A toothed belt runs beside a steel beam. An M8 screw, parallel to the belt and in its line, pushes the belt's drive back to tighten it. Something on the beam must hold that screw.

Datum: the screw's axis.

- The beam's flat side wall, in mild steel, is 29 mm from the axis.
- Belt runs pass above and below, their inner faces 24.9 mm from the axis.
- A sheet cover lies 29 mm from the axis on the side away from the beam.
- Thrust along the screw: 1,150 N, always on.
- The screw is turned to adjust and then locked with a nut against the part, so a flat face is needed round it.
- 120 machines a year, one in each.

The thrust acts 29 mm from the wall, so the part is a short cantilever, bent along the belt. It is S235 plate, laser-cut, with one straight edge to be welded to the beam.

At 32 mm high it passes between the belt runs with 8.9 mm free on each side, or about 7 mm at the belt's teeth. It is 12 mm thick. At the weld the stress is 1,150·29/(32·12²/6) = 43 MPa, low enough for a joint under steady load. The same thickness gives the M8 thread one and a half diameters, useful for a screw that is turned under load.

The plate ends 13 mm beyond the screw, which leaves 16 mm to the cover and a flat seat for the lock nut. The two free corners have a 6 mm radius.

The model, in CadQuery:

```python
"""Tension lug."""

import cadquery as cq

THICK_LUG_T = 12
ARM_Y = 30
ARM_W = 80
BELT_Y = 99
TENSION_H = 32

wall = ARM_Y + ARM_W / 2 - BELT_Y

# on the beam, between the belt's runs
result = (
    cq.Workplane("XY", origin=(wall, 0, 0))
    .box(13 - wall, TENSION_H, THICK_LUG_T, centered=(False, True, False))
    .edges("|Z and >X")
    .fillet(6)
    .faces(">Z")
    .workplane(origin=(0, 0, 0))
    .hole(8)
)
```
